Where a robot joint turns, a gap stays open between its output flange and its housing. This ring covers it against splashes and fingers. Heights count from the flange's lip, toward the housing.

- Flange: 104 mm across from 0 to 3.7 mm, with a groove 102.8 mm across from 0 to 1.2 mm. The ring turns with it and is pushed on from the housing's side before the flange is fitted.
- Housing: end face at 1.2 mm, 116 mm across outside, with a 110 mm bore. It turns past the ring at up to 150°/s and must not rub.
- Inside the bore, the next standing part begins at 7.2 mm.
- A rubber band, about 115 mm across as fitted, ends against the ring's underside.
- No screws are accessible here. IP54 joint; 3,000 a year.

With no room for screws, the ring snaps on. A 0.5 mm bead inside its bore drops into the flange's groove. Passing the 104 mm rim stretches the bead by 0.5 / 51.5, or 1 %, which acetal takes elastically. Acetal also slides well if a knock pushes the ring against the housing.

The outer brim is 0.9 mm thick, which leaves 0.3 mm to the housing's end face. At 114.6 mm across it also backs most of the rubber band's edge. A skirt reaches into the housing's bore with 0.4 mm of play all round, so water has to turn a corner to get in. The skirt ends level with the flange's rim, 3.7 mm up, well short of the standing part behind it.

It is injection moulded, bead included.

CAD program (build123d, mm):

```python
"""Large cover ring. The origin is the joint's centre: the flange's lip lies at z = -64.2, and z runs toward the housing."""

import math
from types import SimpleNamespace
from build123d import *

SHOULDER_OFFSET = 140.5
WRIST_OFFSET = 102.5
MODULE = dict(
    size=("Large", "Small"),
    span=(SHOULDER_OFFSET, WRIST_OFFSET),
    # housing
    barrel_d=(118, 78), nose_d=(116, 76), nose_z=(-63, -45), crease_z=(-61.5, -42.5),
    rim_z=(51, 34), bead=(0.4, 0.8), port_d=(114, 75), port_x=(70, 49),
    bore_d=(112.4, 73.2), ledge=(4.5, 4),
    hub_rib_r=(18, 12), ring_rib_r=(40, 25), window_w=(12, 9),
    # bayonet coupling
    spigot_d=(109, 71), recess=(5, 4), key_plate=(6, 5), lip_d=(111.4, 73), neck_d=(82, 50), groove=(4.5, 4),
    stud=(4, 3), stud_length=(14, 10), stud_r=(49, 31), stations=(16, 12), keyhole_d=(8.6, 6.8), twist=(8, 10),
    stud_depth=(8.5, 6.5), washer_d=(8, 6), washer_t=(0.8, 0.5),
    # cap
    cap_z=(83, 62), cap_wall=(2.8, 2.2), cap_draft=(2, 2.5), cap_edge=(5, 2.5), cap_bevel=(0, 4),
    standoff_r=(47, 30.5), standoff_at=((45, 135, 225, 315), (60, 180, 300)), standoff=(35, 28),
    # output flange and wire tube
    back_d=(104, 69), back_z=(-60.5, -45.5), flange_screw=(6, 3), flange_screw_length=(20, 16), flange_screw_r=(32, 20),
    flange_seat=(7, 4.5), hub_d=(36, 25), hub_screw=(2.5, 2), hub_screw_r=(14.5, 9.5),
    pilot_d=(40, 26), hub_boss_d=(22, 13), tube_d=(15, 8), tube_bore=(11.7, 6.5), tube_stock=(5 / 8 * IN, 8.5), tube_end_d=(14, 7.5),
    tail=("6702", "MR128"), tail_d=(21, 12), tail_w=(4, 3.5), tail_race=(1, 0.7),
    # strain wave gear with its crossed roller bearing
    gear=(25, 14), ratio=(120, 100), rated=(133, 13.5), peak=(207, 34), speed=(150, 180),
    gear_d=(110, 70), output_z=(-57.5, -42), spline_z=(-34, -27.5), case_z=(-20, -19.5),
    roller_r=(42, 25), roller=(4, 2.5), roller_z=(-41.5, -32.5), web=(12, 7), cup_d=(63, 36), cam_z=(-32, -26.5),
    gear_screw=(4, 3), gear_screw_length=(30, 20), gear_screws=(12, 8), gear_screw_r=(51, 32), register_d=(90, 56), register_bore=(80, 48),
    # motor: its back EMF at 3000 rpm leaves a third of the 48 V for winding, bridge and cable
    motor_nm=(1.5, 0.2), motor_amps=(12, 1.7), motor_emf=(32, 30),
    case_d=(93, 57), case_flange=(4, 3), stator_d=(76, 44), stator_z=(-2, -6), stack=(20, 12), coil=(5, 3.5), rotor_d=(46, 26),
    bearing=("6805", "6802"), journal_d=(25, 15), bearing_d=(37, 24), bearing_w=(7, 5), race=(1.9, 1.45),
    seal_d=(33, 21), seal_w=(4, 3), v_ring=(3, 2), v_ring_size=(14, 8), rotor_bore=(28, 17), lead_slot=(10, 8), lead_hole=(6.5, 4.2),
    plate_z=(35, 20), deck_z=(42, 26), plate_d=(105, 68), plate_screw=(4, 3), plate_screw_r=(42.25, 25.25), plate_screw_at=(20, 45),
    # pin brake: a disc spring squeezes the spoked ring between two linings. At a friction of 0.3 to 0.4 it slips at 148 to 197 N m
    # and 22 to 30 N m on the joint: above the rated torque, and below the gear's peak
    shoulder_d=(30, 20), collar_d=(38, 26), star_z=(27.5, 13.5), star=(2, 1.5), spoke_r=(32.5, 20), spoke_w=(7, 3.5), spoke_fillet=(8, 2), clamp=(1.5, 1), clamp_d=(48, 32),
    disc_d=(46.5, 31.7), disc_bore=(30.5, 20.4), disc_t=(0.6, 0.3), disc_free=(1.4, 0.9), disc_cone=(0.2, 0.15), disc_n=(120, 32),
    clip_groove_d=(28.6, 19), clip_t=(1.5, 1.2), clip_w=(3.5, 2.6),  # DIN 471
    pin_d=(5, 3), pin_r=(30, 18.5), stroke=(3, 2.5), solenoid_d=(16, 11), solenoid_w=(6, 4), nose_thread=(8, 6), nose_length=(10, 9),
    pin_out_n=(0.4, 0.2), pin_in_n=(0.7, 0.3),  # the return spring's force with the pin dropped and pulled in
    # encoders and board
    encoder_d=(40, 24), board_d=(106, 66), notch_w=(30, 20), spacer=(18, 16),
    lead_notches_at=((155, 205, 333), (145, 215, 325)), bus_amps=(16, 5),
    # sockets on the board, as (radius, angle): bus wires from the port and from the tube, motor
    port_power=((33, 0), (16, 0)), port_can=((42.5, 20), (27, 24)), tube_power=((34, 245), (24, 245)), tube_can=((16, 330), (13, 322)),
    motor_socket_r=(49.5, 30), notch_r=(56.5, 34.5),
)
LARGE, SMALL = (SimpleNamespace(**{name: pair[k] for name, pair in MODULE.items()}) for k in (0, 1))
RIM_SLANT = 13
PILOT = 2
LIP = 0.8
SNAP, SNAP_W = 0.5, 1.2
HUB_FLOOR = 3.5
LINING = 0.8
SHAFT_FLAT = 1
ENCODER_HUB = 3
ENCODER_TRACK = 2.5
ENCODER_GAP = 0.5
ENCODER_H = ENCODER_HUB + ENCODER_TRACK
READER_L = 10
READER_GAP = 0.5
for m in (LARGE, SMALL):
    m.floor_x = m.port_x - m.recess
    m.face_z = m.floor_x - m.span
    m.low_rim_z = m.rim_z - m.barrel_d / 2 * math.tan(math.radians(RIM_SLANT))
    m.ledge_z = m.case_z + m.case_flange
    m.bearing_z = m.case_z + m.seal_w + 1
    m.rear_bearing_z = m.plate_z - PILOT
    m.collar_z = m.star_z + m.star + LINING
    m.clamp_z = m.star_z - LINING - m.clamp
    m.disc_z = m.clamp_z - m.disc_t - m.disc_cone
    m.flat_x = m.shoulder_d / 2 - SHAFT_FLAT
    m.end_d = m.journal_d - 1
    m.shaft_z = (m.cam_z - 2, m.deck_z + ENCODER_GAP + ENCODER_H)
    m.tube_z = (m.face_z + HUB_FLOOR, m.shaft_z[1] + ENCODER_GAP + ENCODER_H)
    m.reader_r = m.encoder_d / 2 + READER_GAP + READER_L / 2
    m.board_z = m.deck_z + m.spacer
    m.spacer_r = m.pin_r + 0.5
    m.band_w = m.groove + 2 * LIP
    m.cover_z = m.face_z + m.key_plate + m.groove + LIP
    m.studs_at = [360 / m.stations * k for k in range(m.stations) if k % (m.stations // 2)]
    m.gear_screws_at = [360 / m.gear_screws * (k + 0.5) for k in range(m.gear_screws)]
    m.plate_screws_at = [m.plate_screw_at + 90 * k for k in range(4)]


def outline(points):
    """The corners of a profile; a third number chamfers that corner."""
    corners = []
    for k, (r, z, *edge) in enumerate(points):
        for other in (points[k - 1], points[(k + 1) % len(points)]) if edge else ():
            share = edge[0] / math.dist((r, z), other[:2])
            corners.append((r + (other[0] - r) * share, z + (other[1] - z) * share))
        if not edge:
            corners.append((r, z))
    return corners


def section(points, plane=Plane.XZ):
    """The half section (r, z) of a round piece."""
    return plane * Face(Wire.make_polygon(outline(points)))


def cover_ring_profile(m):
    """It sits on the flange's lip, and its bead snaps into a groove in the rim."""
    top, bore, r, bead = m.nose_z - 0.3, m.back_d / 2, m.port_d / 2 + 0.3, m.cover_z + SNAP_W - 0.1
    skirt = [(m.gear_d / 2 - 0.4, top), (m.gear_d / 2 - 0.45, m.back_z), (bore + 0.05, m.back_z)] if m.back_z > top else [(bore + 0.05, top)]
    return [(bore, m.cover_z), (r, m.cover_z), (r - 0.02, top), *skirt, (bore, bead), (bore - SNAP, bead), (bore - SNAP, bead - 0.3)]


LARGE.lead = SimpleNamespace(motor=84, encoder=58, brake=50, tube=(34, 32), port=(26, 45), twist=142, bush=55, tie=35)
SMALL.lead = SimpleNamespace(motor=80, encoder=42, brake=40, tube=(22, 28), port=(22, 38), twist=105, bush=36, tie=31)
m = LARGE

with BuildPart() as cover:
    revolve(section(cover_ring_profile(m)), Axis.Z)

result = cover.part
```
